- Last sheet of a motor's laminated rotor core. It closes the pack, and must leave it flat. Datum: the core's axis.
- Sheet before it: 47.4 mm outside, with four square pegs, 2.6 mm wide and 0.25 mm high, on a 32 mm circle at 0° and every 90°.
- Plate behind it: flat, pressed against it.
- Shaft: 22.04 mm seat, pressed in.
- Magnets: ten arcs, each 32° wide, with an inner radius of 23.75 mm; they need equal spacing while their glue sets.
- Turns at up to 3000 rpm and passes on its share of 8.92 N m.
- 30,000 a year, against 89 times as many of the other sheets.

This sheet should cost no tool of its own. It is stamped from 0.5 mm M400-50A in the die that makes the other 89, with one change: on every ninetieth stroke the die pierces the four dimples instead of half-shearing them.

The holes are 2.58 mm square, 0.02 mm tighter than the pegs of the sheet before, so they grip. The pegs are 0.25 mm high and end inside the 0.5 mm sheet. The plate behind therefore lies flat, and the next core doesn't clinch to this one.

The outline is a 47.4 mm disc with a 22 mm bore, which gives 0.04 mm of press on the shaft. Ten nibs stand out by 1 mm. The magnets leave gaps of 4°, or 1.66 mm at their inner radius; nibs 1.4 mm wide space them with 0.13 mm on each side.

The part in FreeCAD (millimetres):

```python
"""Rotor end lamination."""

import math
import FreeCAD as App
import Part
from FreeCAD import Vector

EDGE = 0.3
SHEET = 0.5
BORE_D = 55
DIMPLE_W, DIMPLE_GRIP = 2.6, 0.02  # square, half-sheared pegs that the die presses into the next sheet
POLES = 10
AIR_GAP = 0.5
BAND_T = 0.3
MAGNET_T = 3
ROTOR_D = BORE_D - 2 * AIR_GAP
CORE_D = ROTOR_D - 2 * (BAND_T + MAGNET_T)
CORE_DIMPLE_CIRCLE = 32
NIB_W, NIB_H = 1.4, 1
CORE_SEAT_D = 22


def polar(r, angle):
    return r * math.cos(math.radians(angle)), r * math.sin(math.radians(angle))


def four(circle, angle):
    return [polar(circle / 2, angle + 90 * k) for k in range(4)]


CORE_DIMPLES = four(CORE_DIMPLE_CIRCLE, 0)


def core_outline():
    r = CORE_D / 2
    w = NIB_W / 2
    foot = math.sqrt(r**2 - w**2)
    tip = r + NIB_H
    bend = EDGE * (1 - math.sqrt(0.5))
    pitch = 360 / POLES
    edges = []
    for k in range(POLES):
        angle = (k + 0.5) * pitch
        turn = App.Rotation(Vector(0, 0, 1), angle)
        following = App.Rotation(Vector(0, 0, 1), angle + pitch)
        # nibs space the magnets
        p = [turn.multVec(Vector(x, y, 0)) for x, y in [
            (foot, -w),
            (tip - EDGE, -w),
            (tip - bend, -w + bend),
            (tip, -w + EDGE),
            (tip, w - EDGE),
            (tip - bend, w - bend),
            (tip - EDGE, w),
            (foot, w),
        ]]
        middle = Vector(*polar(r, angle + pitch / 2), 0)
        next_foot = following.multVec(Vector(foot, -w, 0))
        edges += [
            Part.LineSegment(p[0], p[1]).toShape(),
            Part.Arc(p[1], p[2], p[3]).toShape(),
            Part.LineSegment(p[3], p[4]).toShape(),
            Part.Arc(p[4], p[5], p[6]).toShape(),
            Part.LineSegment(p[6], p[7]).toShape(),
            Part.Arc(p[7], middle, next_foot).toShape(),
        ]
    return Part.Face(Part.Wire(edges))


outline = core_outline()
dimples = CORE_DIMPLES

sheet = outline.extrude(Vector(0, 0, SHEET))
sheet = sheet.cut(Part.makeCylinder(CORE_SEAT_D / 2, SHEET + 2, Vector(0, 0, -1)))
side = DIMPLE_W - DIMPLE_GRIP
for x, y in dimples:
    sheet = sheet.cut(Part.makeBox(side, side, SHEET + 2, Vector(x - side / 2, y - side / 2, -1)))

result = sheet
Part.show(result)
```
